A drone's tilting camera hangs between two of these drums, one a side, which are its pivots and hide its bearings. Distances run outward from the camera's middle along the tilt axis. The camera's side has a 5.2 mm bore in a 10.6 mm hub that ends at 12.6 mm; only a 7 mm ring round the bore goes on to 13.1 mm. Next comes a fixed bracket cheek from about 13.2 to 15.1 mm, 8 mm wide at the axis, which it reaches from above and passes with a round end of 4 mm radius, with a 5.25 mm bore and a 1.1 mm screw hole 4.0 mm above the axis. On one side only, a servo inside the camera has its 3.0 mm output there, with one flat 1.1 mm from the axis, from 10.2 to 12.5 mm; held still by the drum, it turns the camera with up to 20 mN m. Bracket bosses come down to 8.6 mm above the axis. The yearly number is 120,000.

One shape serves both sides if the side without a servo simply leaves its socket empty. That saves a mould. The material is ABS, painted.

A 5.0 mm stem starts at 10.4 mm and passes through cheek and camera, so it is both pivot and coupling. Its socket takes the servo's output over 2.1 mm. It is 3.01 mm at its bevelled mouth, with a flat 1.11 mm from the axis. About 1 mm of wall is left round it. The draft narrows the socket to 2.97 mm at the output's end, which makes about 0.03 mm of press, or 1%, and the flat carries the torque. A socket of 2.95 mm at the mouth would narrow to 2.91 mm there, which makes 0.09 mm of press, or 3%. The stem would take about 2% of that for good, which is where ABS yields, so it could split.

The drum must not turn. A 1.4 mm screw goes into the cheek 4 mm off the axis, where 20 mN m makes 5 N. Its head sinks below the rim.

The rim is 12.2 mm across, 2.5 mm below the bosses, and covers the joint from 13.0 to 17.3 mm. A notch 8.4 mm wide lets the cheek in from above. The core forms stem and notch, so no slide is needed.

CAD program (build123d, mm):

```python
"""Camera drum."""

import functools
import math
from types import SimpleNamespace as Sizes
from build123d import *

WALL = 1.2
DRAFT = 1
PLAY = 0.1  # a side, between mouldings
SMALL = Sizes(d=1.4, pilot=1.1, clear=1.6, boss=3.0, recess=3.0)
SERVO = Sizes(long=13, wide=6.2, high=12, nose=3, boss_d=5, boss=1.2, spline_d=3, spline=2.5, flat=1.1, screw=1.2)
DRUM = Sizes(d=12.2, x=(13, 17.3), stem_d=5, stem=10.4, screw=4, seat=16.1)
CHEEK = Sizes(x=(13.1, 15.2), d=8, bore=DRUM.stem_d + 0.25)


def tan(angle):
    return math.tan(math.radians(angle))


def rect(x0, x1, y0, y1, radius=0):
    return [(x0, y0, radius), (x1, y0, radius), (x1, y1, radius), (x0, y1, radius)]


def outline(corners, z=0, inset=0):
    """A wire through counter-clockwise corners (x, y, radius), moved in by inset."""
    points, ends = [Vector(c[0], c[1], z) for c in corners], []
    for k, here in enumerate(points):
        come, go = (here - points[k - 1]).normalized(), (points[(k + 1) % len(points)] - here).normalized()
        turn = math.atan2(come.cross(go).Z, come.dot(go))
        inward = Vector(0, 0, 1).cross(come + go).normalized()
        here += inward * inset / math.cos(turn / 2)
        radius = corners[k][2] and max(corners[k][2] - math.copysign(1, turn) * inset, 0.2)
        reach, bulge = radius * abs(math.tan(turn / 2)), math.copysign(radius / math.cos(turn / 2) - radius, turn)
        ends.append((here - come * reach, here + inward * bulge, here + go * reach) if radius else (here,))
    edges = []
    for corner, after in zip(ends, ends[1:] + ends[:1]):
        edges += [Edge.make_three_point_arc(*corner)] * 1 if len(corner) > 1 else []
        edges.append(Edge.make_line(corner[-1], after[0]))
    return Wire(edges)


def ruled(*wires):
    return Solid.make_loft(wires, ruled=True)


def prism(corners, z0, z1, draft=DRAFT, inset=0):
    """The outline at z0, narrowing by the draft on its way up or down to z1."""
    return ruled(outline(corners, z0, inset), outline(corners, z1, inset + abs(z1 - z0) * tan(draft)))


def block(x0, x1, y0, y1, z0, z1):
    return Solid.make_box(abs(x1 - x0), abs(y1 - y0), abs(z1 - z0), Plane((min(x0, x1), min(y0, y1), min(z0, z1))))


def peg(at, d, z0, z1, draft=0.0):
    """Round, d across at z0, narrowing by the draft on its way to z1."""
    plane, high = Plane((*at, z0), x_dir=(1, 0, 0), z_dir=(0, 0, z1 - z0)), abs(z1 - z0)
    return Solid.make_cone(d / 2, d / 2 - high * tan(draft), high, plane) if draft else Solid.make_cylinder(d / 2, high, plane)


def boss(at, d, tip, root):
    return peg(at, d, tip, root, -0.8)


def turned(profile, at=(0, 0)):
    """A profile of (radius, z) revolved about the upright through at."""
    return Pos(*at) * Solid.revolve(Face(Wire.make_polygon([(r, 0, z) for r, z in profile])), 360, Axis.Z)


def flatted(d, flat, z0, z1, draft=0.0):
    """A peg with one flat toward -y."""
    return peg((0, 0), d, z0, z1, draft) - prism(rect(-d, d, -d, -flat), z0, z1, -draft)


def cut(*solids):
    add(list(solids), mode=Mode.SUBTRACT)


def drum_notch():
    """Where the bracket's cheek comes through the drum's rim."""
    return block(-CHEEK.d / 2 - 0.2, CHEEK.d / 2 + 0.2, 0, DRUM.d / 2 + 1, DRUM.x[0] - 1, CHEEK.x[1] + PLAY) - peg((0, 0), DRUM.stem_d + 2, 0, DRUM.x[1])


@functools.cache
def make_drum():
    """z outward along the tilt axis, y up."""
    (x0, x1), r = DRUM.x, DRUM.d / 2
    with BuildPart() as drum:
        add(turned([(r - WALL, x0), (r, x0), (r - 0.07, x1 - 0.5), (r - 0.5, x1), (r - 2, x1), (r - 2.2, x1 - 0.2), (0, x1 - 0.2), (0, DRUM.stem), (DRUM.stem_d / 2 - 0.25, DRUM.stem),
                    (DRUM.stem_d / 2 - 0.03, DRUM.stem + 0.25), (DRUM.stem_d / 2 + 0.02, CHEEK.x[1] - 0.08), (DRUM.stem_d / 2 + 0.6, CHEEK.x[1] - 0.08), (DRUM.stem_d / 2 + 0.6, x1 - 1.3), (r - WALL - 0.05, x1 - 1.3)]))
        cut(drum_notch())
        # The screw's seat, and the socket that is pressed on the servo's output
        add(boss((0, DRUM.screw), SMALL.boss + 0.4, CHEEK.x[1] - 0.08, DRUM.seat))
        cut(peg((0, DRUM.screw), SMALL.clear, CHEEK.x[1] - 0.08, x1), peg((0, DRUM.screw), SMALL.recess - 0.2, DRUM.seat, x1))
        # The socket's mouth is free of the output: the draft alone makes the press, 0.03 at the output's end
        cut(flatted(SERVO.spline_d + 0.01, SERVO.flat + 0.01, DRUM.stem, x1 - 1.3, 0.6), peg((0, 0), SERVO.spline_d + 0.4, DRUM.stem, DRUM.stem + 0.3, 45))
    return drum.part


result = make_drum()
```
